The shaft joins a drone motor's bell and propeller to its bearings. Heights run from the motor's mounting face.

- Bearings, 1.5 mm bore: one from 0.1 to 2.1 below, the other from 5.4 to 7.4 below.
- Above the upper one: a 0.2 mm shim, then an E-clip for a 1.2 mm groove, 0.3 mm thick. They stand in a 3.5 mm hole that is 2 mm deep.
- Bell cap: 2.00 mm bore, pressed on from above, between 8.4 and 9.9 below.
- Propeller: nylon, 1.44 mm bore, 4.4 mm long, pressed on from below, close under the cap.

Peak torque is 12 mN m at up to 48,000 rpm. The propeller pushes upward with 1.6 N, and neither it nor the cap may creep along the shaft. Damp air. We need 80,000 a year.

At 80,000 a year I head the shaft from wire, then harden and grind it. Stainless 420 hardens for the bearing seats and stands damp air. Strength is easy: 16 x 12 / (π x 1.5³) = 18 MPa in torsion.

The steps do the locating. A flange, 3 mm across and 0.4 mm thick, sits between cap and propeller. The cap is pressed down on it, and the propeller's thrust pushes up on it. Above it a 2.02 mm seat grips the cap's 2.00 mm bore and runs on to 7.4 below the face, where its shoulder meets the lower bearing's inner ring and passes the thrust on.

From there the shaft is 1.5 mm. The clip's groove starts 0.1 mm above the mounting face, just over the shim, and is 0.34 mm wide for the 0.3 mm clip. The shaft ends 1.5 mm above the face, inside the hole. Below the flange, 4.3 mm of shaft is left for the propeller. On a plain length a nylon hub that is damp and warm can slacken and slip, for all its grip comes from a bore 0.06 mm under the shaft's size. So there is a straight knurl here, 2.2 mm long and 1.6 mm across its 16 ridges, starting 0.5 mm under the flange; it is rolled before hardening and left unground. Even in a hub that has slackened to 1.5 mm the ridges stand 0.05 mm deep, and peak torque presses their flanks on the nylon with 12 / (16 x 0.05 x 2.2 x 0.775) = 9 MPa, which it bears damp and warm. Both tips are chamfered for pressing.

The model, in CadQuery:

```python
"""Motor shaft."""

import cadquery as cq

LEAD_IN = 0.3
BEARING_SUNK = 0.1
STATOR_TOP = -3.4
LAMINATIONS = 20
LAMINATION_T = 0.2
STATOR_H = LAMINATIONS * LAMINATION_T
TUBE_END = STATOR_TOP - STATOR_H
YOKE_TOP = -3.1
YOKE_H = 5.3
YOKE_END = YOKE_TOP - YOKE_H
CAP_T = 0.8
CAP_BOSS_H = 0.7
CAP_END = YOKE_END - CAP_T - CAP_BOSS_H
SHAFT_D, SEAT_D, SEAT_GRIP, FLANGE_D, FLANGE_T = 1.5, 2, 0.02, 3, 0.4
SHIM_T = 0.2
CLIP_T = 0.3
GROOVE_D = 1.2
SHAFT_TOP = 1.5
GROOVE_Z, GROOVE_W = SHIM_T - BEARING_SUNK, CLIP_T + 0.04
HUB_H = 4.4
PROP_Z = CAP_END - FLANGE_T - HUB_H  # the hub's underside, from the motor's mounting face
SHAFT_END = PROP_Z + 0.1
SHAFT_KNURL, KNURL_START, RIDGES, RIDGE_H = 2.2, 0.5, 16, 0.05  # straight knurl under the flange, for the propeller's hub


r, seat, flange = SHAFT_D / 2, (SEAT_D + SEAT_GRIP) / 2, CAP_END - FLANGE_T
shaft = (
    cq.Workplane("XZ")
    .polyline([(0, SHAFT_END), (r - 0.2, SHAFT_END), (r, SHAFT_END + LEAD_IN), (r, flange), (FLANGE_D / 2, flange), (FLANGE_D / 2, CAP_END), (seat, CAP_END),
               (seat, TUBE_END - LEAD_IN), (seat - 0.08, TUBE_END), (r, TUBE_END), (r, GROOVE_Z), (GROOVE_D / 2, GROOVE_Z), (GROOVE_D / 2, GROOVE_Z + GROOVE_W),
               (r, GROOVE_Z + GROOVE_W), (r, SHAFT_TOP - LEAD_IN), (r - 0.2, SHAFT_TOP), (0, SHAFT_TOP)])
    .close()
    .revolve(360, (0, 0, 0), (0, 1, 0))
)

# the knurl's ridges bite into the hub; rolled before hardening, left unground
ridges = (
    cq.Workplane("XY")
    .workplane(offset=flange - KNURL_START)
    .polarArray(r - 0.05, 0, 360, RIDGES)
    .polygon(4, 2 * (0.05 + RIDGE_H))
    .extrude(-SHAFT_KNURL)
)

result = shaft.union(ridges)
```
